Inside a crawler's hull the electronics lie above the motors and between two greased gear trains. This part carries them and keeps their leads out of the gears. Positions as (x,y) from the hull's centre, z up; mm.

- Supports, tops at z 21: bulkhead, M3 threads (−97,±6); two posts, M3 threads (169,±15).
- Main board, 200 x 40: six M3 points at (−126,±14.5), (−35,±14.5), (66,±14.5), 6 above the supports' tops.
- Two drive controllers, 44 x 19, centred on (130,±10): M3 screws at x 118 and 148, on each centre line.
- Leads, 2 to 5 thick, rise from below: motors at (80,±10), brake resistor at (88,0), sonde at (77,−3.5), converter at x 158.5, y ±5 and ±14.5, tether from x −162 to −142 near y 0.
- Room: x ±173, gear teeth from y ±25, lid at z 54; its two sockets, 14 across at (−158,±15), reach down to z 52.
- Load: about 0.2 kg, with shocks from the wheels.
- 40 a year.

A light carrier with side walls suits folded sheet: 1.5 mm 5052-H32, laser-cut with all its holes and bent twice. This needs no tooling, and the alloy bends well.

The tray is 344 mm long and 46 mm wide, which leaves at least 2 mm to the gear teeth on each side. Inside there are 43 mm for the 40 mm board. The walls rise to z 52.5, which is 1.5 mm under the lid, and they end 1 mm short of the hull's front and rear walls. Under each of the lid's sockets, from x −162 to −154, they dip to z 51.5, which is 0.5 mm under the socket. No gap is wider than 1.5 mm, so even the thinnest leads, of 2 mm, stay out of the gears. Walls at z 51.5 all along would need no dips, but they would leave 2.5 mm under the lid, and leads of 2 to 2.5 mm could slip through.

A notch, 16 mm wide and 40 mm long, lets the tether's leads come up at the rear. One window of 20 × 32 mm passes the leads of motors, resistor and sonde, and another of 10 × 34 mm those of the converter.

Ten holes of 4.2 mm take clinched fasteners: six standoffs for the board and four nuts for the controllers, so nobody has to hold a nut underneath. Four plain 3.4 mm holes fix the tray to bulkhead and posts.

CAD program (CadQuery, mm):

```python
"""Tray."""

import cadquery as cq

CLEAR = {2.5: 2.9, 3: 3.4, 4: 4.5, 5: 5.5, 6: 6.6, 8: 8.5}


def both(spots):
    """Each spot, and its mirror image in the second coordinate."""
    return [(u, s * v) for u, v in spots for s in (-1, 1)]


def block(x0, x1, y0, y1, z0, z1):
    """A box between its limits along x, y and z."""
    return cq.Workplane("XY", origin=(x0, y0, z0)).box(x1 - x0, y1 - y0, z1 - z0, centered=False)


BULKHEAD_TOP = 21
TRAY_X, TRAY_Y, TRAY_TOP, TRAY_T, TRAY_NOTCH = (-172, 172), 23, 52.5, 1.5, (-132, 8)
TRAY_WINDOWS = [(73, 93, -16, 16, 4), (154, 164, -17, 17, 3)]  # the motors' leads come up through the first, and the converter's through the second
TRAY_DIP = (-162, -154, 51.5, TRAY_TOP)  # in both walls, under the lid's sockets
TRAY_SCREWS = both([(-97, 6)])
MAIN_POSTS = both([(169, 15)])
MAIN_BOARD_X = -80
BOARD_SCREWS = both([(x, 14.5) for x in (-46, 45, 146)])
STANDOFFS = [(MAIN_BOARD_X + u, v) for u, v in BOARD_SCREWS]
CLINCH_D = 4.2
CONTROLLERS = both([(130, 10)])
CONTROLLER_SCREWS = [(-12, 0), (18, 0)]
CONTROLLER_NUTS = [(x + u, y + v) for x, y in CONTROLLERS for u, v in CONTROLLER_SCREWS]


t, floor = TRAY_T, BULKHEAD_TOP

# holds the main board, the drive controllers and the leads with their slack, walled off from the gears and their grease
tray = block(*TRAY_X, -TRAY_Y, TRAY_Y, floor, TRAY_TOP).edges("|X and <Z").fillet(2 * t)
inside = block(*TRAY_X, t - TRAY_Y, TRAY_Y - t, floor + t, TRAY_TOP).edges("|X and <Z").fillet(t)
tray = tray.cut(inside)

# the notch by which the tether's leads come up
x, y = TRAY_NOTCH
tray = tray.cut(block(TRAY_X[0], x, -y, y, floor, floor + t).edges("|Z and >X").fillet(4))

x0, x1, z0, z1 = TRAY_DIP
tray = tray.cut(block(x0, x1, -TRAY_Y, TRAY_Y, z0, z1))

for x0, x1, y0, y1, r in TRAY_WINDOWS:
    tray = tray.cut(block(x0, x1, y0, y1, floor, floor + t).edges("|Z").fillet(r))

screw_holes = (
    cq.Workplane("XY", origin=(0, 0, floor))
    .pushPoints(TRAY_SCREWS + MAIN_POSTS)
    .circle(CLEAR[3] / 2)
    .extrude(t)
)
clinch_holes = (
    cq.Workplane("XY", origin=(0, 0, floor))
    .pushPoints(STANDOFFS + CONTROLLER_NUTS)
    .circle(CLINCH_D / 2)
    .extrude(t)
)
tray = tray.cut(screw_holes).cut(clinch_holes)

result = tray
```
